- Output gear of the cone clutch that drives a lathe's carriage along the bed.
- Datum: the middle plane of the clutch wheel, clutch open; minus is to the rear.
- Runs loose on a 12 mm spindle. The housing's rear wall is 20.8 mm behind the datum and takes the thrust.
- Drives a 44-tooth idler, module 1.5, at 57 mm between centres; its teeth lie from -16 to -7.5.
- Carries the clutch's male cone: bore 28 mm, from -7 to +1, 65 mm across at its rear.
- The clutch wheel's rear face is at -5, and moves back as far as -6.9 with closing and wear.
- The cam of the leadscrew's half nuts swings in between the teeth and the rear wall, to 13.9 mm from the axis. Its front face is at -16.1, with 0.2 mm of end play either way.
- Torque: 14 N m, where the clutch slips; thrust 1,650 N.
- Splash oil, slow running.
- 300 pieces a year.

A 57 mm centre distance at module 1.5 leaves 32 teeth beside the idler's 44. They are 8.5 mm wide, from -15.5 to -7: they meet 8 mm of the idler's face, and stay 0.1 mm clear of the clutch wheel at its rearmost. At 14 N m a tooth carries 580 N, about 135 MPa.

The cone is 65 mm across and the gear 51 over its tips, so a hob could not run out past a cone made in one piece. The pinion therefore ends in a spigot of 28.05 mm, 8 mm long, for the cone to be pressed on. At about 120 MPa of contact pressure it holds 120 × 0.12 × 704 × 14 = 140 N m, ten times the slip torque.

Behind the teeth a 22 mm hub runs back to -20.8 and bears on the wall. The half nuts' cam passes it with 2.9 mm to spare, but the cam's end play brings it forward to -15.9. Teeth that covered the idler's whole face, from -16, would stand 0.1 mm in its way; starting at -15.5, they clear it by 0.4 mm. The bore is 12.05 mm.

C45 is turned and hobbed, the teeth hardened, the bore ground.

CAD program (CadQuery, mm):

```python
"""Long feed pinion."""

import math
import cadquery as cq


def polar(r, angle):
    return r * math.cos(math.radians(angle)), r * math.sin(math.radians(angle))


HUB_PRESS = 0.05
END_PLAY = 0.2
RACK_M = 1.5
APRON_ROOM = (-213, -171)
LONG_TRAIN = (32, 44)
CLUTCH_HALF = (APRON_ROOM[1] - APRON_ROOM[0]) / 2 - END_PLAY
CONE_ENDS = (-7, 1)
CLUTCH_PINION_B = 8.5  # keeps the teeth 0.4 clear of the half nuts' cam


def toothed(module, count, a, b, phase=0, shift=0):
    """A disc with 20 degree involute teeth, one of which stands at the angle phase."""
    pitch, angle = module * count / 2, math.radians(20)
    base, root, tip = pitch * math.cos(angle), pitch + (shift - 1.25) * module, pitch + (shift + 1) * module
    involute = lambda r: math.tan(math.acos(base / r)) - math.acos(base / r)
    thick = module * (math.pi / 2 + 2 * shift * math.tan(angle) - 0.05)
    half = lambda r: math.degrees(thick / pitch / 2 + involute(pitch) - involute(max(r, base)))
    foot = base if base > root + 0.1 * module else root
    outline = cq.Workplane("XY", origin=(0, 0, a))
    for k in range(count):
        middle = phase + 360 * k / count
        up, down = [[polar(r, middle + side * half(r)) for r in (root, foot, (foot + tip) / 2, tip)] for side in (-1, 1)]
        outline = outline.lineTo(*up[0]) if k else outline.moveTo(*up[0])
        if foot > root:
            outline = outline.lineTo(*up[1])
        outline = (
            outline.threePointArc(up[2], up[3])
            .threePointArc(polar(tip, middle), down[3])
            .threePointArc(down[2], down[1])
        )
        if foot > root:
            outline = outline.lineTo(*down[0])
    return outline.close().extrude(b - a)


count = LONG_TRAIN[0]
length = CLUTCH_HALF

shank = cq.Workplane("XY", origin=(0, 0, -length)).circle(22 / 2).extrude(length + CONE_ENDS[0])
hub = (
    cq.Workplane("XY", origin=(0, 0, CONE_ENDS[0]))
    .circle((28 + HUB_PRESS) / 2)
    .extrude(CONE_ENDS[1] - CONE_ENDS[0])
)
bore = cq.Workplane("XY", origin=(0, 0, -length)).circle(12.05 / 2).extrude(length + CONE_ENDS[1])

result = (
    toothed(RACK_M, count, CONE_ENDS[0] - CLUTCH_PINION_B, CONE_ENDS[0])
    .union(shank)
    .union(hub)
    .cut(bore)
)
```
